Each of four ball-screw drives on a drilling machine runs in a pair of angular-contact bearings, and this part keeps their outer rings in the bearing block. Measure from the screw's axis and the block's outer face. The outer ring is 28 mm across, 17.7 mm inside, and stands 0.4 mm proud of that face. A spindle nut of 21.6 mm diameter turns in front of it and reaches 8 mm beyond the ring. The block offers four M4 threads, 8 mm deep, at ±13 and ±13 mm. A carriage plate sweeps past 25 mm in front of the axis, and a machined pad lies 27 mm behind it. A stalled drive pushes 1,390 N along the screw. The air carries some oil mist. Four are needed a year.

The cap must press on the outer rings and nothing else. It is a flat disc, so I turn it from S235 bar and drill four holes; facing keeps its two sides parallel.

- The 24 mm bore clears the rotating nut by 1.2 mm all round and still overlaps the 28 mm ring.
- The ring stands 0.4 mm proud, so the flat face clamps it before it can touch the block. No spigot is needed.
- The holes are 4.5 mm, on the block's ±13 mm pattern. At a stall each screw takes 1,390/4 = 350 N.
- The outside is 48 mm. That leaves about 2 mm of metal beyond a 7 mm screw head and 1 mm to the passing carriage, so it cannot grow.
- At 6 mm thick, the cap leaves only 2 mm of the nut standing out, lower than the 4 mm screw heads around it. A spanner cannot grip that, so the nut must be tightened before the cap goes on.

The part in FreeCAD (millimetres):

```python
"""Bearing cap.

The origin is on the screw's axis, in the face that bears on the ring, 0.4 mm outside the block's outer face; x points away from the block.
"""

import FreeCAD as App
import Part
from FreeCAD import Vector

CLEAR = {3: 3.4, 4: 4.5, 5: 5.5, 6: 6.6, 8: 9, 10: 11, 12: 13.5}  # ISO 273 medium
BLOCK_R = 23
CAP_T = 6
CAP_HOLES = tuple((y, z) for y in (-13, 13) for z in (-13, 13))


def rod(d, span, at=(0, 0)):
    return Part.makeCylinder(d / 2, span[1] - span[0], Vector(span[0], *at), Vector(1, 0, 0))


cap = rod(2 * BLOCK_R + 2, (0, CAP_T))
holes = [rod(24, (-1, CAP_T + 1))]
holes += [rod(CLEAR[4], (-1, CAP_T + 1), at) for at in CAP_HOLES]

result = cap.cut(holes)
Part.show(result)
```
